The operator twists a 20 mm rubbery hose with a handlebar that clamps on it, and this is the clamp's moving half. Take the hose's axis as origin, y up, x across.

The fixed half above has its lower face at y 2. Two side plates, 32 mm apart, hold a 5 mm pin at x 19, y -7.5, on which your piece swings down to let the hose in. A hand lever with an M6 stud, 35 mm long, comes up from below at x -17, bears on the underside with a 13 mm collar, and needs 10 mm of thread above y 2.

The clamp must pass on 10 N m at a friction of 0.6, so the hose needs about 830 N. It should close at least 1.5 mm on the hose. It is worked with gloves, in the wet. 120 a year.

The stud sets the height: 35 mm, less 10 of thread, puts the underside at y -23. With its top at y -2 the jaw is 21 mm high. It is 50 mm wide, with a round seat of 10 mm radius, 8 mm deep, for the hose.

The pull is modest. The lever stands 36 mm from the pin and the hose 19, so 830 N on the hose need 440 N at the lever. Aluminium 6061 carries that and keeps the handlebar light. I mill it from plate, 31.6 mm thick, which leaves 0.4 mm between the side plates and uses nearly their whole width for grip.

The 4 mm gap to the fixed half lets the jaw turn about 5.6 degrees, which is 1.9 mm at the hose. Over that turn the lever's hole shifts by up to 1.4 mm, so it is 9 mm for the 6 mm stud. The pin's hole is 5.1 mm, for free swinging.

The model, in build123d:

```python
"""Clamp jaw."""

from build123d import *

X, Y, Z = Vector(1, 0, 0), Vector(0, 1, 0), Vector(0, 0, 1)


def hole(at, along, d, depth, **more):
    """A drilled hole; depth is that of the full diameter."""
    return {"at": Vector(at), "along": Vector(along).normalized(), "d": d, "depth": depth, **more}


HOSE_D = 20
CLAMP_T = 32
CLAMP_GAP = 2
JAW_REACH = 25
JAW_H = 21
LEVER_X = -17
JAW_T = CLAMP_T - 0.4
JAW_PIN = (19, -7.5)
JAW_PIN_D = 5
JAW_HOLES = [hole((LEVER_X, -CLAMP_GAP - JAW_H, 0), Y, 9, JAW_H), hole((*JAW_PIN, JAW_T / 2), -Z, JAW_PIN_D + 0.1, JAW_T)]


def broken(chain, inward=1):
    """A turned outline of (diameter, z) with the chamfers that a third number asks for; inward is -1 for a bore."""
    corners = [Vector(p[0] / 2, p[1]) for p in chain]
    corners = [corners[0] - X * inward, *corners, corners[-1] - X * inward]
    out = []
    for before, here, after, point in zip(corners, corners[1:], corners[2:], chain):
        cut = [here + (other - here).normalized() * point[2] for other in (before, after)] if len(point) > 2 else [here]
        out += [(round(2 * p.X, 4), round(p.Y, 4)) for p in cut]
    return out


def half_section(outside, inside=None):
    """The face that is revolved about z: between an outside and a bore, or the axis."""
    inner = broken(inside, -1) if inside else [(0, outside[0][1]), (0, outside[-1][1])]
    return Face(Wire.make_polygon([(d / 2, 0, z) for d, z in broken(outside) + inner[::-1]]))


def drilled(holes):
    """The room of each hole, with its drill point; threads are plain, at the major diameter."""
    cutters = []
    for h in holes:
        d, top = h.get("ream", h["d"]), -h.get("lead", 0)
        if "tap" in h:
            mouth = [(h["tap"], top), (h["tap"], h["tap_depth"])] + [(d, h["tap_depth"])] * (h["depth"] > h["tap_depth"])
        elif "counterbore" in h:
            mouth = [(h["counterbore"][0], top), h["counterbore"], (d, h["counterbore"][1])]
        else:
            mouth = [(h["countersink"], top), (d, (h["countersink"] - d) / 2)] if "countersink" in h else [(d, top)]
        section = half_section([*mouth, (d, h["depth"]), (0.01, h["depth"] + 0.3 * d)])
        cutters.append(Plane(h["at"], z_dir=h["along"]) * Solid.revolve(section, 360, Axis.Z))
    return cutters


def jaw_outline():
    with BuildSketch() as outline:
        with Locations((0, -CLAMP_GAP - JAW_H / 2)):
            RectangleRounded(2 * JAW_REACH, JAW_H, 3)
        Circle(HOSE_D / 2, mode=Mode.SUBTRACT)
    return outline.face()


with BuildPart() as jaw:
    extrude(jaw_outline(), JAW_T / 2, both=True)
    add(drilled(JAW_HOLES), mode=Mode.SUBTRACT)

result = jaw.part
```
